On each flank of a robotic pool cleaner a recess surrounds the hub of the drive wheel, and a panel must close it, leave the hub's 26 mm retainer in view and come off with a screwdriver; 40,000 a year. From the hub's axis the recess has corners at (0, −40.5), (±89, −52), (±101, −35), (±101, 3) and (0, 56) mm, rounded by 300, 8, 10, 10 and 56 mm, with 0.4 mm to spare all round; it is 5 mm deep, its floor has a 46 mm hole round the hub, and bosses for 2.9 mm screws lie at (±68, −13) and (0, −32). The retainer's outer end lies 8.8 mm below the surrounding face, and the panel meets chlorinated water, sun and scrapes along walls and paving.

Scrapes and sun call for a tough, weatherproof skin, so the panel is moulded in ASA.

- It is a shallow tray, 5.3 mm deep, with a 2.2 mm face and a 1.8 mm edge wall. The edge stands on the recess floor, and the face ends 0.3 mm proud of its surroundings.
- Round the hub the face turns into a funnel, 45 mm wide at the mouth and 27.4 mm at the throat. That clears the 26 mm retainer by 0.7 mm all round and hides the gap to the recess floor. The funnel carries 24 small flutes.
- Three wells sink the screw heads below the face, so they don't scrape. Each head bears on 1.8 mm of plastic.

Funnel, wells and edge all open outward or inward along the hub's axis. A plain two-part mould is enough.

The model, in CadQuery:

```python
"""Side panel. The hub's axis stands at x = 0, y = 102; y points up and z outward, with the recess floor at z = 185 and the surrounding face at z = 190."""

import math
import cadquery as cq

DRAFT = 1
THIN_R = 1.2
DRIVE_Z = 102
COVER_LIP = 179
COVER_FACE = 190
PANEL_SEAT = 185
PANEL_SIDE = [(0, 61.5, 300), (89, 50, 8), (101, 67, 10), (101, 105, 10), (0, 158, 56)]
PANEL_SCREWS = [(-68, 89), (68, 89), (0, 70)]
FUNNEL_R, RETAINER_R = 22.5, 13


def tan(degrees):
    return math.tan(math.radians(degrees))


def both_sides(half):
    """A whole outline from its half at +x, which starts and ends on the y axis."""
    return half + [(-x, y, r) for x, y, r in half[-2:0:-1]]


def outline(corners, z, by):
    """A wire at height z from counter-clockwise corners (x, y, fillet radius), moved inward."""
    points = [cq.Vector(x, y) for x, y, _ in corners]
    arcs = []
    for k, (_, _, r) in enumerate(corners):
        p = points[k]
        a = (p - points[k - 1]).normalized()
        b = (points[(k + 1) % len(points)] - p).normalized()
        in_a, in_b = cq.Vector(-a.y, a.x), cq.Vector(-b.y, b.x)
        half = a.getAngle(b) / 2
        reach = r * math.tan(half)
        start = p - a * reach + in_a * by
        middle = p + (b - a).normalized() * (r / math.cos(half) - r) + (in_a + in_b).normalized() * by
        end = p + b * reach + in_b * by
        arcs.append([(v.x, v.y) for v in (start, middle, end)])
    path = cq.Workplane("XY", origin=(0, 0, z)).moveTo(*arcs[-1][2])
    for start, middle, end in arcs:
        path = path.lineTo(*start).threePointArc(middle, end)
    return path.close().val()


def drafted(corners, root, tip, by=0):
    """A prism that has the outline, moved inward, at its root and narrows toward its tip."""
    wires = [outline(corners, root, by), outline(corners, tip, by + abs(tip - root) * tan(DRAFT))]
    return cq.Workplane(obj=cq.Solid.makeLoft(wires, True))


def pegs(d, low, high, draft=0.8):
    """A peg at each screw, d across at its low end and wider toward its high end."""
    length = high - low
    cone = cq.Solid.makeCone(d / 2, d / 2 + length * tan(draft), length, cq.Vector(0, 0, low))
    return cq.Workplane("XY").pushPoints(PANEL_SCREWS).eachpoint(cone)


def spun(corners):
    """A round piece about the hub's axis from its section (radius, z)."""
    return (
        cq.Workplane("XZ", origin=(0, DRIVE_Z, 0))
        .polyline(corners)
        .close()
        .revolve(360, (0, 0, 0), (0, 1, 0))
    )


panel, face, throat = both_sides(PANEL_SIDE), COVER_FACE + 0.3, COVER_LIP + 1
ceiling = face - 2.2

# The shell, with the screw wells standing in its room
room = drafted(panel, PANEL_SEAT - 1, ceiling, 1.8).faces(">Z").edges().fillet(1)
room = room.cut(pegs(9.2, PANEL_SEAT, face - 1))
plate = drafted(panel, PANEL_SEAT, face).cut(room)

# The funnel
plate = plate.union(
    spun([(0, throat), (RETAINER_R + 3.4, throat), (FUNNEL_R + 2, face - 1), (0, face - 1)])
).cut(
    spun([
        (0, throat - 1),
        (RETAINER_R + 0.7, throat - 1),
        (RETAINER_R + 0.7, throat + 1.2),
        (FUNNEL_R, face),
        (FUNNEL_R, face + 1),
        (0, face + 1),
    ])
)

# The inside corners of the wells and the funnel at the ceiling
plate = (
    plate.edges("%CIRCLE")
    .filter(lambda e: e.IsClosed() and abs(e.Center().z - ceiling) < 0.01)
    .fillet(THIN_R)
)

flute = (
    cq.Workplane("XZ")
    .polyline([
        (RETAINER_R + 1.4, throat + 1.2),
        (FUNNEL_R - 0.4, face - 1.2),
        (FUNNEL_R - 1, face - 0.2),
        (RETAINER_R + 1.4, throat + 2.8),
    ])
    .close()
    .extrude(0.5, both=True)
)
for k in range(24):
    plate = plate.union(flute.rotate((0, 0, 0), (0, 0, 1), 15 * k).translate((0, DRIVE_Z, 0)))

# The screws' heads and shanks
plate = plate.cut(pegs(6.2, PANEL_SEAT + 1.8, face + 8))
plate = plate.cut(
    cq.Workplane("XY", origin=(0, 0, PANEL_SEAT - 1))
    .pushPoints(PANEL_SCREWS)
    .circle(3.2 / 2)
    .extrude(3.8)
)

result = plate
```
